Two of these rods guide the stripper that pushes used tips off a hand-held pipette, and pass on the force of its return springs; 6,000 are needed a year, for a room-temperature lab. Heights count from the underside of the fixed fitting bar: the stripper has a blind hole 2.98 mm wide from −4.6 to 0, and the bar has a bore of 3.15 mm from 0 to 6.5 and of 4.6 mm from there to its open top at 15.5, both widening slightly upward. A spring of 4 mm outside and 3.4 mm inside diameter, 12 mm long when free and with a rate of 0.23 N/mm, stands on the step at 6.5 and must be held at 7.5 mm when the stripper is up; the rod enters from the top and moves down 4.2 mm with the stripper at each ejection.

The rod has to guide, hold down a spring and stay fixed in the stripper. A headed pin does all three, and at 6,000 a year it is upset from stainless wire with hardly any waste. The head takes 4.5² × 1.5 / 3² = 3.4 mm of wire, little more than one diameter, so it forms easily.

The 3 mm shank is 0.02 mm over the stripper's hole and grips there over 3.9 mm, its tip ending 0.4 mm above the hole's floor. It has 0.15 mm of play in the lower bore and 0.2 mm a side inside the spring.

The head's underside lies at 14 mm, which sets the spring to 7.5 mm. At full travel the spring pushes with (12 − 7.5 + 4.2) × 0.23 = 2.0 N. The head is 4.5 mm wide, so it covers the spring and runs in the 4.6 mm bore as a second guide, well above the first. It is 1.5 mm high and ends flush with the top.

The lower end tapers to 2.4 mm to find the hole.

CAD program (CadQuery, mm):

```python
"""Ejector rod, tip down on z = 0, which lies 4.2 mm below the fitting bar's underside.

TOWER_HIGH (the bore's open top) and EJECT_ROD_AT (the rod's tip) count from a level 6 mm below that underside.
"""

import cadquery as cq

TOWER_HIGH = 21.5
EJECT_ROD_AT = 1.8
EJECT_ROD = (3, TOWER_HIGH - EJECT_ROD_AT, 4.5, 1.5, (2.4, 0.3))  # its shank and its head both run in the bar's stepped bore


def headed_pin(d, long, head, high, point):
    """A pin with a pointed end on z = 0; long is its length over all."""
    return (
        cq.Workplane("XZ")
        .polyline([
            (0, 0),
            (point[0] / 2, 0),
            (d / 2, point[1]),
            (d / 2, long - high),
            (head / 2, long - high),
            (head / 2, long),
            (0, long),
        ])
        .close()
        .revolve(360, (0, 0, 0), (0, 1, 0))
    )


result = headed_pin(*EJECT_ROD)
```
